The hob head of a large gear hobbing machine swivels 45 degrees each way, and its main motor turns with it. This part carries motor and input shaft on the swivel axis. Distances run back from the crossing of the mitre gears' axes.

- Front: a 112 mm bore, from 90 to 275 mm, through the head's trunnion and the swivel wheel behind it. The part clamps the wheel to the trunnion, which has six M12 threads on a 165 mm circle.
- Shaft: tapered roller bearings 50 x 80 x 20 at 95 to 115 and 470 to 490 mm.
- Coupling: 95 mm diameter, 520 to 630 mm; clamp screws at 535 and 615 mm, 35.75 mm off the axis, reached from the side.
- Motor: face at 690 mm, spigot 250 x 5, four M16 on a 300 mm circle; 170 kg, 680 mm long, 235 N m.
- Room: a 200 mm opening at 350 to 380 mm, through which the front enters; from 640 mm on, a well 360 mm wide. Between them the counterbalance cylinder stands on one side, 87.5 mm from the axis at 422 to 518 mm, and the vertical feed screw on the other, 103.5 mm from it at 518 to 582 mm.
- Twelve a year.

Shaft and motor must share one axis, so both bearing seats, the front spigot and the motor's recess are turned true to one another on a single casting. It is GJL-300, cast from foam patterns, which suits twelve a year.

The 111.95 mm barrel centres wheel and trunnion. Behind it a 195 mm flange clamps the wheel and still passes the 200 mm opening. The neck is 140 mm, which leaves the M12 heads 3.5 mm and the counterbalance cylinder 17.5 mm.

The motor weighs 1.7 kN. With its centre taken 340 mm behind its face, it acts 540 mm from where the bore opens to 105 mm: 0.9 kN m / 184,000 mm³ = 5 N/mm², which is low for this iron.

The 105 mm room gives the coupling 5 mm all round, and two 14 mm holes let a key reach its screws. The motor's recess is 6 mm deep, so the 5 mm spigot never bottoms. The rear flange, 336 mm across, swivels with 12 mm to spare each side of the well; its 48 mm thickness takes 36 mm deep threads.

CAD program (CadQuery, mm):

```python
"""Motor quill. Carries input shaft and main motor in the trunnion, so that they swivel with the head."""

import cadquery as cq

PLAY = 0.05  # clearance of the barrel in its bore
MITRE_HUB = (36, 90)
MOTOR_FACE, QUILL_D, QUILL_FLANGE, QUILL_SEAT = -910, 112, (-515, -495), 470
SPUR_MODULE, PINION_TEETH, BULL_TEETH = 4, 20, 90
INPUT_SEAT = MITRE_HUB[1] + 5
PINION_X = -SPUR_MODULE * (PINION_TEETH + BULL_TEETH) / 2
MAIN_COUPLING = 520
BEARING_WIDTH = 20  # 32010

back, front, face = (PINION_X - x for x in (*QUILL_FLANGE, MOTOR_FACE))


def quill_profile():
    """Outside from the nose to the motor's flange; inside the motor's spigot, the coupling's room and two housing seats 32010."""
    nose, r = MITRE_HUB[1], (QUILL_D - PLAY) / 2
    width = BEARING_WIDTH
    return [(r - 1, nose), (r, nose + 3), (r, front), (97.5, front), (97.5, back), (70, back), (70, face - 48), (168, face - 48), (168, face), (125, face),
            (125, face - 6), (52.5, face - 6),
            (52.5, QUILL_SEAT + width), (40, QUILL_SEAT + width), (40, QUILL_SEAT), (35, QUILL_SEAT), (35, INPUT_SEAT + width), (40, INPUT_SEAT + width), (40, nose)]


quill = cq.Workplane("XZ").polyline(quill_profile()).close().revolve(360, (0, 0, 0), (0, 1, 0))

# Root of the motor's flange
quill = quill.edges(
    cq.selectors.BoxSelector((-71, -71, face - 49), (71, 71, face - 47), boundingbox=True)
).fillet(10)

# Holes through which a key reaches the screws of the main coupling
key_holes = (
    cq.Workplane("XZ", origin=(0, 72, MAIN_COUPLING))
    .pushPoints([(35.75, 15), (35.75, 95)])
    .circle(14 / 2)
    .extrude(60)
)

# Clearance holes M12 for the swivel wheel
wheel_holes = (
    cq.Workplane("XY", origin=(0, 0, front))
    .polarArray(165 / 2, 30, 360, 6)
    .circle(13.5 / 2)
    .extrude(back - front)
)

# Tapped holes M16 for the main motor
motor_holes = (
    cq.Workplane("XY", origin=(0, 0, face))
    .polarArray(300 / 2, 45, 360, 4)
    .circle(16 / 2)
    .extrude(-36)
)

result = quill.cut(key_holes).cut(wheel_holes).cut(motor_holes)
```
